A drone's rotor motor stands on a flat plate above the end of a carbon arm tube. Design what joins plate and tube.

Datum: the motor's axis on the tube's axis, x outward, z up.
- Tube: 50 mm outside, 2 mm wall, ends at x = 30. It has a 4.1 mm hole in each side at x = −44, z = 0.
- Plate: its underside is at z = 29, level with a second support further inboard. M4 countersunk screws come down at x = −42 and 23, y = ±22.
- A lamp in the tube's end is held by an M3 screw from the −y side at x = 23, z = 0.
- On two of the four arms a spray stalk hangs below. Its fork is 20 mm wide inside, its floor at z = −41, with M5 screws across at x = −17 and 1, z = −34.5.
- Load: 425 N lift and 26 N m about the motor's axis. The motor must stay upright.
- 1,200 a year, all alike.

A ring with a flat top and a foot is one constant section, so I use a 6063-T6 extrusion. At 82 mm a piece, 1,200 a year take about 100 m, enough to pay for a simple die.

The ring is 58 mm outside, a 4 mm wall on the tube. Over the tube's crown that is too thin for threads. The flat top is therefore widened to 56 mm, and at y = ±22 there are 17 mm of metal, of which the M4 threads use 8.

Below, a foot 20 mm wide reaches z = −41 and fits the stalk's fork. A 2 mm slit divides it. M5 screws at x = −42 and 20 draw it shut, and the two stalk holes between them are drilled in every piece, so all arms take the same part.

Friction alone might let the motor lean. Two M4 screws at x = −44 go through the clamp into the tube's holes and set it upright.

CAD program (FreeCAD, mm):

```python
"""Motor clamp."""

import FreeCAD as App
import Part
from FreeCAD import Vector
from math import asin, acos, cos, degrees, radians, sin, sqrt

CLEAR = {3: 3.4, 4: 4.5, 5: 5.5, 6: 6.6, 8: 9}
TUBE_D = 50
TUBE_PAST = 30
CLAMP_D, CLAMP_TOP, CLAMP_LEDGE, CLAMP_FOOT, CLAMP_EARS, CLAMP_SLIT = 58, 29, (28, 16), -41, 20, 2
CLAMP_PINCH_Z, CLAMP_SCREW_Y = -34.5, 22
MOTOR_CLAMP, MOTOR_CLAMP_PINCH, MOTOR_CLAMP_SCREWS = (-52, TUBE_PAST), (-42, 20), (-42, 23)
POD_PIN_X, POD_PIN_SEAT, POD_PIN_SPOT = -44, 28.5, 8  # two screws reach through the tube's wall
SEAM_XS = (-30, 10)
SEAM_D = 2
SEAM_DEEP = 0.6
SEAM_ARC = (-45, 28)
LAMP_SCREW_X = 23
STALK_SCREWS = (-17, 1)
X, Y, Z = Vector(1, 0, 0), Vector(0, 1, 0), Vector(0, 0, 1)


def hole(at, way, d, z0, z1):
    return Part.makeCylinder(d / 2, z1 - z0, at + way * z0, way)


def polar(r, angle):
    return r * cos(radians(angle)), r * sin(radians(angle))


def clamp_section(x):
    """The extrusion, before it is slit and bored."""
    r = CLAMP_D / 2
    wide, ledge = CLAMP_LEDGE
    ear = CLAMP_EARS / 2
    ledge_r, ear_r, fillet_r = 1.5, 2, 1
    # centres of the fillets between the round and the ledges and ears
    out = r + fillet_r
    ledge_y, ledge_z = sqrt(out**2 - (ledge - fillet_r)**2), ledge - fillet_r
    ear_y, ear_z = ear + fillet_r, -sqrt(out**2 - (ear + fillet_r)**2)
    ledge_angle = degrees(asin(ledge_z / out))
    ear_angle = -degrees(acos(ear_y / out))

    def line(a, b):
        return Part.LineSegment(Vector(x, *a), Vector(x, *b)).toShape()

    def half(side):
        """One side of the outline, from the top down to the foot."""
        def edge(a, b):
            return line((side * a[0], a[1]), (side * b[0], b[1]))

        def arc(y, z, radius, start, end):
            points = []
            for angle in (start, (start + end) / 2, end):
                dy, dz = polar(radius, angle)
                points.append(Vector(x, side * (y + dy), z + dz))
            return Part.Arc(*points).toShape()

        return [
            edge((wide, CLAMP_TOP), (wide, ledge + ledge_r)),
            arc(wide - ledge_r, ledge + ledge_r, ledge_r, 0, -90),
            edge((wide - ledge_r, ledge), (ledge_y, ledge)),
            arc(ledge_y, ledge_z, fillet_r, 90, 180 + ledge_angle),
            arc(0, 0, r, ledge_angle, ear_angle),
            arc(ear_y, ear_z, fillet_r, 180 + ear_angle, 180),
            edge((ear, ear_z), (ear, CLAMP_FOOT + ear_r)),
            arc(ear - ear_r, CLAMP_FOOT + ear_r, ear_r, 0, -90),
        ]

    foot = line((ear - ear_r, CLAMP_FOOT), (ear_r - ear, CLAMP_FOOT))
    top = line((-wide, CLAMP_TOP), (wide, CLAMP_TOP))
    return Part.Face(Part.Wire(half(1) + [foot] + half(-1)[::-1] + [top]))


CLAMP_TAP_DEEP = 8


def clamp(xs, pinch, screws):
    length = xs[1] - xs[0]
    p = clamp_section(xs[0]).extrude(X * length)
    p = p.cut(Part.makeCylinder(TUBE_D / 2, length, Vector(xs[0], 0, 0), X))
    p = p.cut(Part.makeBox(length, CLAMP_SLIT, -CLAMP_FOOT, Vector(xs[0], -CLAMP_SLIT / 2, CLAMP_FOOT)))
    for x in pinch:
        at = Vector(x, 0, CLAMP_PINCH_Z)
        p = p.cut(hole(at, Y, 5, 0, CLAMP_EARS / 2))
        p = p.cut(hole(at, -Y, CLEAR[5], 0, CLAMP_EARS / 2))
    for x in screws:
        for side in (1, -1):
            p = p.cut(hole(Vector(x, side * CLAMP_SCREW_Y, 0), Z, 4, CLAMP_TOP - CLAMP_TAP_DEEP, CLAMP_TOP))
    return p.removeSplitter()


SEAM_R = CLAMP_D / 2 + SEAM_D / 2 - SEAM_DEEP


def seam():
    """What a ball mill takes out of one side of the motor clamp."""
    # drawn in the XZ plane, from +x towards +z
    start, axis = Vector(SEAM_R, 0, 0), -Y
    sweep = SEAM_ARC[1] - SEAM_ARC[0]
    face = Part.Face(Part.Wire(Part.makeCircle(SEAM_D / 2, start, Z)))
    groove = face.revolve(Vector(), axis, sweep)
    first = Part.makeSphere(SEAM_D / 2, start, Z, -90, 0, 360)
    last = Part.makeSphere(SEAM_D / 2, start, Z, 0, 90, 360).rotated(Vector(), axis, sweep)
    return groove.fuse([first, last]).rotated(Vector(), axis, SEAM_ARC[0])


body, groove = clamp(MOTOR_CLAMP, MOTOR_CLAMP_PINCH + STALK_SCREWS, MOTOR_CLAMP_SCREWS), seam()
body = body.cut(hole(Vector(LAMP_SCREW_X, -CLAMP_D / 2, 0), -Y, CLEAR[3], -10, 1))
for side in (-1, 1):
    at = Vector(POD_PIN_X, side * POD_PIN_SEAT, 0)
    body = body.cut(hole(at, Y * side, POD_PIN_SPOT, 0, 2))
    body = body.cut(hole(at, Y * side, 4, -6, 0))
for x in SEAM_XS:
    for turn in (-90, 90):
        body = body.cut(groove.rotated(Vector(), Z, turn).translated(Vector(x, 0, 0)))

result = body.removeSplitter()
Part.show(result)
```
